- Shields the left side of a quadcopter's circuit boards from grass and knocks. It comes off for the USB port and for soldering motor leads, with two screws at most.
- Datum: axis of a 5 mm aluminium post, at deck level. Distances are in mm: forward, outboard, up.
- The roof's underside is 23 up.
- In front, a metal cage wall has its outer face 3 outboard, with an M2 thread 63.6 forward and 10.5 up.
- The lower board reaches 6.6 outboard, from 5.8 to 50.8 forward, and the upper one 4.1 outboard.
- Two bundles of three motor leads, each lead 1.7 thick, come in from outside: one about 2 to 10 forward, one about 43 to 49 forward. Their tops are 6.9 up.
- Outdoor use; 1,000 a year.

Quick removal settles the fixing: one M2 screw in front, and a clip on the post behind. The clip is a sleeve with a 5.3 mm bore and a 4.2 mm mouth, so the 5 mm post snaps in as the cover is pushed inward. The mouth flares outside to find the post.

The shell is a faceted tray with walls of about 1.4 mm. Its face stands 10.1 mm outboard of the post, which leaves 2.1 mm between the inside and the lower board's edge. The facets slope, so that grass and branches slide off.

Two notches in the lower edge rise to 7.4 mm above the deck and pass the motor leads with 0.5 mm to spare. The leads stay soldered while the cover comes off.

I print it in PA12: the clip stands across the shell and would need a moving core in a mould. PA12 also springs well enough for a clip that is opened often.

The part in FreeCAD (millimetres):

```python
"""Left side cover. x runs outboard, y aft and z up; the post's axis at deck level, the datum, is at (14.4, 4.3, 13)."""

import math
import FreeCAD as App
import Part
from FreeCAD import Vector

PLATE_T = 2.5
ARM_T = 5
STANDOFF_H = 23
BOTTOM_Z = 3
ARM_Z = BOTTOM_Z + PLATE_T
MID_Z = ARM_Z + ARM_T
DECK_Z = MID_Z + PLATE_T
TOP_Z = DECK_Z + STANDOFF_H
M2_CLEAR = 2.3
MID_POST = (14.4, 4.3)
CAGE_X = 14.8
CAGE_T = 5.2
CAGE_IN = CAGE_X - CAGE_T / 2
COVER_SCREW = (-59.3, 23.5)
COVER_WALL, COVER_OUT, COVER_RIM, COVER_TAB_T = 1.4, 24.5, 20.6, 1.3
COVER_FACE = [(-44.3, DECK_Z), (-48.3, 29), (-46, 31.5), (-7, 31.5), (-3, 28.5), (-4, DECK_Z)]
COVER_BASE = [(-50.3, DECK_Z), (-54, 30), (-47, 34.3), (-5, 34.3), (2.5, 31), (2, DECK_Z)]
COVER_FRAME = [(-50.5, 17.3), (-55, 35.5), (-48, 35.5), (-45, 34.3), (-7, 34.3), (-4, 35.5), (5, 35.5), (3.5, 17.3)]
NOTCH_Z = 20.4
COVER_NOTCHES = [[(-56, 12), (-56, 18.6), (-48, 18.6), (-46, NOTCH_Z), (-36.5, NOTCH_Z), (-31, 12)],
                 [(-13.8, 12), (-11.5, 17.4), (-8, NOTCH_Z), (2.5, NOTCH_Z), (6, 18.6), (6, 12)]]
COVER_TAB = [(-57.3, 35, 0), (-58.7, 29.5, 4), (-62.5, 23.5, 2), (-59, 19.3, 1.5), (-52, 18.5, 0), (-54, 35, 0)]
COVER_GILLS = [[(-51.8, 29.6), (-49, 29.6), (-47.6, 32.6)], [(-6.3, 32.9), (-4.4, 32.9), (-0.2, 30), (-2, 29.6)]]
COVER_VENTS = [(-53.7, 22.5), (-54.7, 26.7), (-55.7, 30.9)]
SLEEVE_D = 8
SLEEVE_BORE = 5.3
CLIP_MOUTH = 4.2


def rounded(corners, x):
    """A polygon in the plane at x whose corners (y, z, radius) are filleted."""
    points, arcs = [Vector(x, c[0], c[1]) for c in corners], []
    for k, (p, corner) in enumerate(zip(points, corners)):
        back, ahead = (points[k - 1] - p).normalize(), (points[(k + 1) % len(points)] - p).normalize()
        radius, half = corner[2] if len(corner) > 2 else 0, back.getAngle(ahead) / 2
        if radius and half < 1.565:
            leg = radius / math.tan(half)
            middle = (back + ahead).normalize() * (radius / math.sin(half) - radius)
            arcs.append((p + back * leg, p + middle, p + ahead * leg))
        else:
            arcs.append((p,))
    edges = []
    for before, arc in zip(arcs[-1:] + arcs, arcs):
        edges.append(Part.LineSegment(before[-1], arc[0]).toShape())
        if len(arc) == 3:
            edges.append(Part.Arc(*arc).toShape())
    return Part.Wire(edges)


def prism(corners, x, length):
    """The rounded polygon at x, extruded outboard."""
    return Part.Face(rounded(corners, x)).extrude(Vector(length, 0, 0))


def shrunk(corners, by):
    (y0, _), (y1, z1), (y2, z2), (y3, z3), (y4, z4), (y5, _) = corners
    return [(y0 + by, DECK_Z - 1), (y1 + by, z1 - by / 2), (y2 + by / 2, z2 - by), (y3 - by / 2, z3 - by), (y4 - by, z4 - by / 2), (y5 - by, DECK_Z - 1)]


cage_face, inner = CAGE_IN + CAGE_T, COVER_RIM - COVER_WALL

part = Part.makeLoft([rounded(COVER_BASE, COVER_RIM), rounded(COVER_FACE, COVER_OUT)], True, True)
part = part.fuse(prism(COVER_FRAME, inner, COVER_WALL)).removeSplitter()
web = Part.makeLoft([rounded([(-53.5, 18.3), (-57.8, 35.5), (-53, 35.5), (-49, 18.3)], cage_face),
                     rounded([(-50.8, 18.3), (-55, 35.5), (-52, 35.5), (-49, 18.3)], COVER_RIM + 0.6)], True, True)
part = part.fuse(web).removeSplitter()
part = part.fuse(prism(COVER_TAB, cage_face, COVER_TAB_T)).removeSplitter()
cavity = Part.makeLoft([rounded(shrunk(COVER_BASE, 2), inner - 0.1), rounded(shrunk(COVER_BASE, 2), COVER_RIM - 0.4),
                        rounded(shrunk(COVER_FACE, 0.7), COVER_OUT - COVER_WALL)], True, True)
part = part.cut(cavity)

post = Vector(MID_POST[0], MID_POST[1], 19)
sleeve_h = TOP_Z - 0.5 - 19
sleeve = Part.makeCylinder(SLEEVE_D / 2, sleeve_h, post)
sleeve = sleeve.fuse(Part.makeBox(4, 2.6, sleeve_h, post + Vector(3.6 - 4 / 2, -1.5 - 2.6 / 2, 0)))
sleeve = sleeve.cut(Part.makeCylinder(SLEEVE_BORE / 2, sleeve_h, post))
lip = [(0, CLIP_MOUTH / 2), (-2, CLIP_MOUTH / 2), (-4.2, CLIP_MOUTH / 2 + 1.2)]
lip += [(x, -y) for x, y in reversed(lip)]
mouth = Part.Face(Part.makePolygon([post + Vector(x, y, 0) for x, y in lip + lip[:1]]))
sleeve = sleeve.cut(mouth.extrude(Vector(0, 0, sleeve_h))).removeSplitter()
part = part.fuse(sleeve).removeSplitter()

for gill in COVER_GILLS:
    part = part.cut(prism(gill, COVER_RIM, 5))
for notch in COVER_NOTCHES:
    part = part.cut(prism(notch, inner - 1, 8))
for y, z in COVER_VENTS:
    centre = Vector(cage_face + COVER_TAB_T + 0.4, y, z)
    vent = Part.makeBox(4, 1.5, 2.9, centre - Vector(0, 1.5 / 2, 2.9 / 2))
    vent.rotate(centre, Vector(1, 0, 0), 13)
    part = part.cut(vent)
part = part.cut(Part.makeCylinder(M2_CLEAR / 2, 3, Vector(cage_face + COVER_TAB_T - 3, *COVER_SCREW), Vector(1, 0, 0)))

result = part.removeSplitter()
Part.show(result)
```
